- Closes the rear of a toy's mist tank round the nozzle; comes off by hand with a pin, for cleaning.
- Datum: centreline, seam plane at the tank's end, top of the tray it stands over; mm.
- Tank end: an open skirt, 1 thick, 15.8 half width inside. Its top is flat at 19.3 out to ±8.4, then falls 0.66 per mm.
- A window in each sloping cheek: 11.3 to 13.7 from the centreline, 1.3 to 3.3 ahead of the seam.
- Nozzle panel: 10 wide, with a round top centred at height 7.3; beside it a sill 1.22 high.
- Nozzle ears reach ±14.7 at height 7.3, their rear face 0.9 ahead of the seam; screw heads at ±12.4 stand 0.8 behind it.
- Body opening: ±17.15 wide, ending 7.45 behind the seam on a 30.15 radius. From about 13 to 17 off the centreline, its rear edge is a rib that rises outward to some 3.1 high.
- Splashes, finger pressure. 200,000 a year.

A snapped-on ABS shell, 1.2 mm thick, needs no screw and springs enough to latch. It is 32.8 mm wide and 7.3 mm deep, and its rear face follows a 30 mm radius inside the body's opening. The edge round that face is rounded by 2.6 mm.

The lower edge stands just over the sill and turns up into a 10.1 mm arched notch for the nozzle panel.

Four tongues reach 1.4 mm into the tank's skirt and stop the sides from shifting. They stand in pairs with a gap at nozzle height, because a tongue running through there would hit the nozzle's ears.

Two catches lie under the tank's cheeks, each with a 0.75 mm barb. The hood's roof bends down as they slide in, until the barbs rise into the windows. A pin pushed through each window frees them. The hood must then draw back 3.15 mm to clear the skirt, and the body's ribs stand 0.15 mm behind its lower corners. A straight lower edge would catch on them by up to some 1.9 mm, and the hood couldn't come off with the tank in the body. So from 13 mm off the centreline the edge slopes up to 3.5 mm over the tray, 0.4 mm above the ribs, and the lower tongues start 0.2 mm higher still. The ribs cover these raised corners from behind, but for a slit of about half a millimetre, where a drop can reach the nozzle's sill. The mould opens rearward off a core that fills the hood, and one slide from above forms the barbs.

CAD program (build123d, mm):

```python
"""Hood. x runs to the right, y forward, z up; the brief's datum (centreline, seam, top of the tray) lies at (0, -20.3, 37.7)."""

import math
from build123d import *

THIN = 1.2
DRAFT = 0.6  # degrees
TRAY_Z = 37.7  # top of the tray under the tank
SEAM_Y = -20.3  # between hood and tank
HOOD_Y = -27.6
HOOD_R = 30  # the face's curve in plan
HOOD_W = 32.8
HOOD_LEVELS = (38.95, 51.2, 57.3)  # foot, shoulder, crown
HOOD_ROUND = 2.6
CORNER_RISE = (13, 14.8, 41.2)  # the lower edge clears the body's ribs as the hood draws back: start and end of its slope, level beyond
TANK_WIDTHS = (17, 19.3)  # half widths at the seam and at the front
TANK_TOP = 59
RIDGE = (8.4, SEAM_Y, 57)  # where the flat crown meets a sloping cheek
CHEEK_FALL = (0.66, 0.08)  # outward, and rearward
CATCH_WINDOW = (11.3, 13.7, -19, -17)  # in each cheek, for the hood's catch: inner, outer, rear, front
CATCH_BARB = 0.75
NOZZLE_Z = 45
NOZZLE_D = 9.8


def both(points):
    """A right half's outline with its mirror image."""
    return [*points, *((-x, y) for x, y in reversed(points) if x)]


def flipped(points):
    return [(-x, y) for x, y in reversed(points)]


def level(z, way=1, x=0, y=0):
    return Plane((x, y, z), (1, 0, 0), (0, 0, math.copysign(1, way)))


def across(y):
    """The upright plane at y, with x to the right and z up; it faces rearward."""
    return Plane.XZ.offset(-y)


def outline(points, r=0, grow=0):
    with BuildSketch() as sketch:
        add(Face(Wire.make_polygon(points if Face(Wire.make_polygon(points)).normal_at().Z > 0 else points[::-1])))
        if grow:
            offset(amount=grow, kind=Kind.INTERSECTION)
        if r:
            fillet(sketch.vertices(), r)
    return sketch.sketch


def block(x0, x1, y0, y1, z0, z1, r=0, draft=DRAFT):
    """A rib or pocket that narrows from z0 to z1."""
    with BuildPart() as solid:
        with BuildSketch(level(z0, z1 - z0, (x0 + x1) / 2, (y0 + y1) / 2)):
            RectangleRounded(abs(x1 - x0), abs(y1 - y0), r) if r else Rectangle(abs(x1 - x0), abs(y1 - y0))
        extrude(amount=abs(z1 - z0), taper=draft)
    return solid.part


def cone(d, plane, length, draft=DRAFT):
    """A round boss, d across at its tip, that widens toward the plane."""
    return Solid.make_cone(d / 2 + length * math.tan(math.radians(draft)), d / 2, length, plane) if draft else Solid.make_cylinder(d / 2, length, plane)


def post(x, y, d, root, tip, draft=DRAFT):
    return cone(d, level(root, tip - root, x, y), abs(tip - root), draft)


def pair(shape):
    return [shape, shape.mirror(Plane.YZ)]


def cheek_z(x, y):
    return RIDGE[2] - CHEEK_FALL[0] * (x - RIDGE[0]) + CHEEK_FALL[1] * (y - SEAM_Y)


def hood_body(depth):
    foot, shoulder, top = HOOD_LEVELS
    half = HOOD_W / 2 - depth
    with BuildPart() as hood:
        with BuildSketch(across(SEAM_Y)):
            with BuildLine():
                Polyline((-half, shoulder - depth / 2), (-half, foot - 3), (half, foot - 3), (half, shoulder - depth / 2))
                ThreePointArc((half, shoulder - depth / 2), (0, top - depth), (-half, shoulder - depth / 2))
            make_face()
        extrude(amount=SEAM_Y - HOOD_Y + 1, taper=1)
        add(post(0, HOOD_Y + HOOD_R, 2 * (HOOD_R - depth), 30, 60, 0), mode=Mode.INTERSECT)
        face = hood.faces().filter_by(lambda f: f.normal_at().Y < -0.7).sort_by(SortBy.AREA)[-1]
        fillet(face.edges().filter_by(lambda e: e.center().Z > foot), HOOD_ROUND - depth)
    return hood.part


def arched(width, foot):
    with BuildSketch() as panel:
        with Locations((0, NOZZLE_Z)):
            Circle(width / 2)
            Rectangle(width, NOZZLE_Z - foot, align=(Align.CENTER, Align.MAX))
    return panel.sketch


def catch_z(x):
    """The back of the hood's catch, which slides under the tank's cheek."""
    return cheek_z(x, SEAM_Y) - math.hypot(1, CHEEK_FALL[0]) - 0.05


def hood_catch():
    """The hood's roof springs down until the catch snaps into the cheek's window, through which a pin frees it again"""
    inner, outer, rear, front = CATCH_WINDOW
    barb, tip = rear + 0.1, front - 0.15
    arm = [(HOOD_Y, -1.6), (tip, -1.4), (tip, -0.1), (barb + 1, 0), (HOOD_Y, 0)]
    tooth = [(barb, -1), (tip, -1), (tip, -0.1), (barb + 0.3, CATCH_BARB), (barb, CATCH_BARB)]
    with BuildPart() as catch:
        for section, margin in ((arm, -0.6), (tooth, 0.25)):
            x = inner + margin
            with BuildSketch(Plane.YZ.offset(x)):
                add(outline([(y, catch_z(x) + z) for y, z in section]))
            extrude(amount=(outer - inner - 2 * margin) * math.hypot(1, CHEEK_FALL[0]), dir=(1, 0, -CHEEK_FALL[0]))
        with BuildPart(mode=Mode.SUBTRACT):  # its root ends inside the hood's rear wall
            add(block(0, HOOD_W, HOOD_Y - 1, SEAM_Y - 2, TRAY_Z, TANK_TOP, draft=0))
            add(hood_body(THIN / 2), mode=Mode.SUBTRACT)
    return catch.part


foot = HOOD_LEVELS[0]
rise_start, rise_end, corner_z = CORNER_RISE
x = TANK_WIDTHS[0] - 1.3
tongues = [[(x - THIN, z), (x, z), (x, top), (x - THIN, top)] for z, top in ((corner_z + 0.2, 43.2), (46.8, 49.6))]
with BuildPart() as hood:
    add(hood_body(0))
    add(hood_body(THIN), mode=Mode.SUBTRACT)
    with BuildSketch(across(SEAM_Y + 1)) as notch:  # the lower edge, which turns up round the nozzle's panel and over the body's ribs
        add([arched(NOZZLE_D + 0.3, foot - 1), outline(both([(HOOD_W, foot - 5), (HOOD_W, corner_z), (rise_end, corner_z), (rise_start, foot)]))])
        fillet(notch.vertices().filter_by(lambda v: abs(v.X) < NOZZLE_D and abs(v.Y - foot) < 0.01), 0.7)
    extrude(amount=11, mode=Mode.SUBTRACT)
    with BuildSketch(across(SEAM_Y + 1.4)):  # tongues that enter the tank's skirt
        add([outline(points) for tongue in tongues for points in (tongue, flipped(tongue))])
    extrude(amount=4)
    add(pair(hood_catch()))

result = hood.part
```
